For the lid of a motor's terminal box, 5,000 a year, we need a seal against coolant spray and oil. The box's rim measures 101 x 108 outside, with 3 mm walls, one of the 101 sides about 5 mm, and a round post of radius 5.3 in each corner. The lid measures 102 x 109 outside. Four M4 screws on an 88 x 96 rectangle go through collars on the lid, up to 7.2 across, that stop it 1.6 mm above the rim. Lips on the lid reach down just inside the walls. The lid is taken off for wiring, and the seal should come away with it in one piece.

The collars fix the gap at 1.6 mm, so 2 mm sheet gives a 20% squeeze however hard the screws are pulled. NBR suits the oil, and a steel-rule die cuts the frame in one piece.

The outside is 100.6 x 107.6 (107.8 across the ears), just within the rim. Squeezed to 1.6 mm, the band widens from 2.8 to 3.5 mm, so its edge bulges some 0.2 mm past the rim; the lid overhangs the rim by 0.5 mm and still covers it. The opening is 95 x 102, level with the inside of the 3 mm walls, which leaves a band 2.8 mm wide and lets the lips pass.

Water could also come down the screws. Each corner therefore has an ear with a 7.4 mm hole round the collar, which seals on the post's top. The ears also locate the gasket while its adhesive back is pressed on to the lid, where it stays when the box is opened.

The part in CadQuery (millimetres):

```python
"""Lid gasket. Stuck under the lid, round its lips and collars."""

import cadquery as cq

WALL = 3
BOX_TOP = (101, 108)
BOX_BASE = (92, 100)
BOX_H = 45.5
BOX_R = 4
LID_SCREWS = (88, 96)
LID_GASKET_T = 2
LID_COLLAR_D = 7


def corners_of(length, width):
    return [(i * length / 2, j * width / 2) for i, j in ((1, 1), (-1, 1), (-1, -1), (1, -1))]


LID_PLACES = corners_of(*LID_SCREWS)


def box_size(z, inset=0):
    return [low + (high - low) * z / BOX_H - 2 * inset for low, high in zip(BOX_BASE, BOX_TOP)]


size = [side - 0.4 for side in BOX_TOP]
radius = BOX_R
opening = box_size(BOX_H, WALL)
opening_r = 2.5
screws = LID_PLACES
hole_d = LID_COLLAR_D + 0.4
thickness = LID_GASKET_T


def rounded_plate(length, width, r):
    return cq.Workplane("XY").rect(length, width).extrude(thickness).edges("|Z").fillet(r)


collars = cq.Workplane("XY").pushPoints(screws).circle(hole_d / 2 + 2.2).extrude(thickness)
holes = cq.Workplane("XY").pushPoints(screws).circle(hole_d / 2).extrude(thickness)

result = (
    rounded_plate(*size, radius)
    .cut(rounded_plate(*opening, opening_r))
    .union(collars)
    .cut(holes)
)
```
